Both leads of a servo motor leave through a cable gland, and the same nut should close either one. Positions are measured outward from the end of the plug's barrel.

- Barrel: male thread M10 x 0.75, 3.9 mm long from its end. A 10.6 mm shoulder lies 5 mm back.
- On the barrel's end sits a rubber ring, 9 mm across, 2.0 thick when squeezed.
- Beyond it is a slit clamping ring, 9.05 mm outside, from 2.0 to 5.4. From 3.1 on, its fingers must be forced inward, to 7.7 mm at their ends.
- Leads: 5.2 and 6.4 mm thick.
- The barrel's axis lies 7.4 mm above the surface that the plug sits on.
- Splashed, warm, seldom opened. 100,000 a year.

Screwing on the nut has to squeeze the rubber and close the fingers, so its bore ends in a cone. It runs from 9.25 to 7.7 mm over 2.6 mm, about 17 degrees a side. The 7.7 mm exit passes the thicker lead with 0.65 all round, so one nut serves both.

The nut is 9 mm long. When tight it covers 3.6 mm of the barrel and stops 1.4 short of the shoulder. The barrel's thread ends after 3.9, though, so only 0.3 of travel is left for a softer rubber ring; one that needs more also needs a longer thread on the barrel. The thread is 4.8 mm deep. I mould the blank in glass-filled PBT and tap the M10 x 0.75 afterwards, which spares the mould an unscrewing core.

Outside it is round, 12.4 mm at the mouth, for 1.2 mm of wall over the thread. It clears the surface below by 1.2 mm. Smooth all round, it would give a spanner nothing to hold, and a hand can't be trusted to squeeze the rubber and close the clamping ring. So its last 3.5 mm are a hexagon, 11 mm across flats, with its corners rounded to the 12.2 mm that the nut measures there. The flats lean by 1 degree for the mould, which leaves 10.9 mm at the lead's end.

The hexagon starts 0.7 mm beyond the thread's inner end. Right at that end, only 0.5 mm would be left between the thread and the flats; this way it is 0.86, as much as over the 9.25 mm bore. The lead's end isn't tapered: with a taper to 9.8 mm outside the cone, the flats would keep their full width for 0.9 mm at most. The nut is tightened before the plug is fitted, while a spanner has room to turn.

The model, in FreeCAD:

```python
"""Gland nut. Its mouth lies at z = 0, which is 3.6 mm inward of the barrel's end when the nut is tight; z runs outward along the lead."""

from math import cos, radians, sin, tan
import FreeCAD as App
import Part
from FreeCAD import Vector

DRAFT = 1
CORE_DRAFT = 3
NUT_D = 12.4
NUT_L = 9
NUT_FLATS = 11  # across the hexagon, for a spanner
NUT_HEX_L = 3.5  # starts 0.7 beyond the thread, to keep the wall there
GLAND_D = 10
GLAND_PITCH = 0.75
NUT_THREAD_L = 4.8
NUT_CONE_D = 7.7
NUT_CONE_L = 2.6


def half_section(*points):
    """Half the section of a round piece, through points (diameter, z)."""
    corners = [Vector(d / 2, 0, z) for d, z in points]
    return Part.Face(Part.makePolygon(corners + corners[:1]))


def lean(depth, angle=CORE_DRAFT):
    """What draft adds to a diameter over that depth."""
    return 2 * depth * tan(radians(angle))


def hexagon(flats, z):
    """A hexagon's outline at height z, with a corner on +x."""
    r = flats / 2 / cos(radians(30))
    return Part.makePolygon([Vector(r * cos(radians(a)), r * sin(radians(a)), z) for a in (0, 60, 120, 180, 240, 300, 0)])


core, cone = GLAND_D - GLAND_PITCH, NUT_L - NUT_CONE_L

# A hexagon on a wide disc; the round section then trims the disc, and rounds the hexagon's corners
disc = Part.makeCylinder(NUT_D, NUT_L - NUT_HEX_L)
head = Part.makeLoft([hexagon(NUT_FLATS, NUT_L - NUT_HEX_L), hexagon(NUT_FLATS - lean(NUT_HEX_L, DRAFT), NUT_L)], True, True)
section = half_section((core, 0), (NUT_D, 0), (NUT_D - lean(NUT_L, DRAFT), NUT_L), (NUT_CONE_D, NUT_L), (core, cone))
nut = disc.fuse(head).common(section.revolve(Vector(0, 0, 0), Vector(0, 0, 1), 360))
nut = nut.cut(Part.makeCylinder(GLAND_D / 2, NUT_THREAD_L))  # M10 x 0.75

result = nut.removeSplitter()
Part.show(result)
```
